Loads of up to 3 kg, at most 85 mm across and 230 long, ride in the rear half of a drone's drawer, and shorter ones must be held toward the front. Along the axis, X forward, the tray is screwed to a battery tray at X −376, at Y ±43, and slides between ribs that stand in to radius 50 on the diagonals of the body and, 4 mm wide from X −590 to −636, at 110° from +Z on the −Y side; between the ribs the body's hoops leave it radius 55, and behind X −640 the tail's sleeve leaves radius 52.3; behind it, at X −670, the tail's frame takes two M4 stop screws, 43 mm from the axis and 135° and 225° round from +Z, which pass on 300 N from the load and 150 N from the battery in a landing. A loose 4 mm divider takes the load's push through a 6 mm foam pad, and the front wall has another; a 2.5 mm cable runs along the keel to an 8 mm service socket and a compass on the rear, and the crew pulls the drawer out by hand; 50 a year.

The load must drop in from above, so the tray is a trough, open above Z 8. Its shell is 1.6 mm thick, 49.7 mm in outer radius to run inside the ribs, and 96 mm wide inside.

Such a thin shell would be a poor strut for 450 N, so both upper edges are thickened to 3.7 mm. They lead the push back to the rear wall, where bosses hold the stop screws' M4 inserts. These screws are set once and take up the play to the tail.

Five sets of slots let the divider stand close behind a short load, and further slots pass the straps under the keel. The first four sets are 40 mm apart, but the last, which loads over 215 mm need, follows after only 18 mm, at X −624. A full step would put it at X −646, behind the place where the cable comes in through the shell, by X −636, and a wide load that lies on the keel and stands against the divider's pad at X −640 would pinch the cable. At X −624 there are 233 mm between the pads, and 8 mm of the cable's way lie behind the divider.

It is printed in PA12 powder with its end walls flat, which gives slots, cable clips and the pull loop in one piece. The loop is 54 mm wide and 6 thick. Front and rear walls are 3 mm.

The part in CadQuery (millimetres):

```python
"""Cargo tray."""

import cadquery as cq

SKIN_R = 60
PLAY = 0.2
BOSS_D = 9
BELLY = 270
RIB_R = 50
CLEAR_M3 = 3.4
INSERT_M4_D = 5
DECK_X = (-109, -224)
TRAY_X = (DECK_X[1], -376, -662)
TRAY_END = 3
TRAY_R = 54.6
RUNNER_R = RIB_R - 0.3
STRAP_W = 20
CARGO_WALL = 1.6
CARGO_LIP_Z = 8
CARGO_SCREWS = [(43, 0), (-43, 0)]
CARGO_R = RUNNER_R - CARGO_WALL
CARGO_PITCH, CARGO_STATIONS, STRAP_SLOT_TURN = 40, 5, 25
DIVIDER_SLOTS = [-486 - k * CARGO_PITCH for k in range(CARGO_STATIONS)]  # the divider keeps a short load forward
STRAP_SLOTS = [x + 1.5 * CARGO_PITCH for x in DIVIDER_SLOTS]
DIVIDER_SLOTS[-1] = -624  # less than a full pitch, so that a long load can't pinch the cable where it comes in
DIVIDER_T = 4
DIVIDER_TAB_W = 12
DIVIDER_TAB_R = 51.8
LIP_SPAN, NOTCH_Z = 30, CARGO_LIP_Z - DIVIDER_TAB_W  # the tray's thick lips lead the cargo's weight to the stop screws
STOP_R = 43
STOP_TURNS = (135, 225)
STOP_INSERT_L = 6
HANDLE_SIZE, HANDLE_BAR, HANDLE_Z = (30, 54), 6, -12
COMPASS_AT, COMPASS_SIZE, SERVICE_AT, SERVICE_D = (10, 18), (16, 14, 5), (-16, 18), 8  # the compass lies 290 behind the battery and 440 behind its leads
DRAWER_LEAD_D, DRAWER_LEAD_R, DRAWER_LEAD_TURN, DRAWER_LEAD_X = 2.5, 52, 197, (-612, -636)


def pair(span):
    return (-span / 2, span / 2)


def turned(part, turn):
    """Turns a part about X."""
    return part.rotate((0, 0, 0), (1, 0, 0), turn)


def slab(x, y, z, turn=0):
    """A box between pairs of coordinates, turned about X."""
    box = cq.Workplane("XY").box(abs(x[1] - x[0]), abs(y[1] - y[0]), abs(z[1] - z[0]))
    return turned(box.translate((sum(x) / 2, sum(y) / 2, sum(z) / 2)), turn)


def post(at, d, x):
    """A cylinder along X at each (y, z), between two stations."""
    return cq.Workplane("YZ", origin=(x[0], 0, 0)).pushPoints(at).circle(d / 2).extrude(x[1] - x[0])


def rounded(at, width, height, corner, thickness):
    """A plate with round corners, centred on the place."""
    return cq.Workplane("XY").box(width, height, thickness).edges("|Z").fillet(corner).translate(at)


def sector(x, r, turn, span):
    """Part of a sleeve, span degrees wide about that turn."""
    profile = cq.Workplane("XY").polyline([(x[0], r[0]), (x[0], r[1]), (x[1], r[1]), (x[1], r[0])]).close()
    return turned(profile.revolve(span, (0, 0, 0), (1, 0, 0)), turn - span / 2 + 90)


_, front, rear = TRAY_X
depth, width = HANDLE_SIZE
clips = [x - CARGO_PITCH / 2 for x in STRAP_SLOTS]

tray = cq.Workplane("YZ", origin=(front, 0, 0)).circle(RUNNER_R).circle(CARGO_R).extrude(rear - front)
for turn in (90, BELLY):
    tray = tray.union(sector((front, rear), (RUNNER_R - 1, DIVIDER_TAB_R), turn, LIP_SPAN))
tray = tray.cut(slab((front, rear), pair(2 * SKIN_R), (CARGO_LIP_Z, SKIN_R)))

# slots for the straps and the divider
for x in STRAP_SLOTS:
    ends = (x - (STRAP_W + 1) / 2, x + (STRAP_W + 1) / 2)
    for s in pair(2 * STRAP_SLOT_TURN):
        tray = tray.cut(slab(ends, pair(3), (CARGO_R - 1, RUNNER_R + 1), 180 + s))
for x in DIVIDER_SLOTS:
    ends = (x + PLAY, x - DIVIDER_T - PLAY)
    tray = tray.cut(slab(ends, pair(2 * SKIN_R), (NOTCH_Z, CARGO_LIP_Z)))
    tray = tray.cut(slab(ends, pair(DIVIDER_TAB_W + 2 * PLAY), (CARGO_R - 3, SKIN_R), 180))

# clips and way for the lead of the compass and the service socket
for x in clips:
    ends = (x, x - DIVIDER_T)
    tray = (
        tray.union(slab(ends, pair(DRAWER_LEAD_D + 3.5), (RUNNER_R - 1, TRAY_R - 0.4), DRAWER_LEAD_TURN))
        .cut(turned(post([(0, DRAWER_LEAD_R)], DRAWER_LEAD_D + 0.5, ends), DRAWER_LEAD_TURN))
        .cut(slab(ends, pair(DRAWER_LEAD_D - 0.4), (DRAWER_LEAD_R, SKIN_R), DRAWER_LEAD_TURN))
    )
tray = tray.cut(slab(DRAWER_LEAD_X, pair(DRAWER_LEAD_D + 3.5), (CARGO_R - 1, SKIN_R), DRAWER_LEAD_TURN))

front_wall = (front, front - TRAY_END)
tray = tray.union(post([(0, 0)], 2 * RUNNER_R, front_wall)).cut(post(CARGO_SCREWS, CLEAR_M3, front_wall))

# rear wall with its pull loop and the bosses of the stop screws
rear_wall = (rear + TRAY_END, rear)
loop_x = rear - depth / 2 + 1
tray = (
    tray.union(post([(0, 0)], 2 * RUNNER_R, rear_wall))
    .union(rounded((loop_x, 0, HANDLE_Z), depth + 2, width, 10, HANDLE_BAR))
    .cut(
        rounded(
            (loop_x + HANDLE_BAR / 2 - 1, 0, HANDLE_Z),
            depth - HANDLE_BAR,
            width - 2 * HANDLE_BAR,
            5,
            HANDLE_BAR,
        )
    )
)
boss = (rear + STOP_INSERT_L + 2, rear)
for turn in STOP_TURNS:
    tray = tray.union(turned(post([(0, STOP_R)], BOSS_D + 3, boss), turn))
for turn in STOP_TURNS:
    tray = tray.cut(turned(post([(0, STOP_R)], INSERT_M4_D, boss), turn))
tray = (
    tray.cut(post([SERVICE_AT], SERVICE_D + 2 * PLAY, rear_wall))
    .cut(post([(COMPASS_AT[0], COMPASS_AT[1] + COMPASS_SIZE[1] / 2 + 4)], 6, rear_wall))
    .cut(post(CARGO_SCREWS, 8, rear_wall))  # for the driver
)

result = tray
```
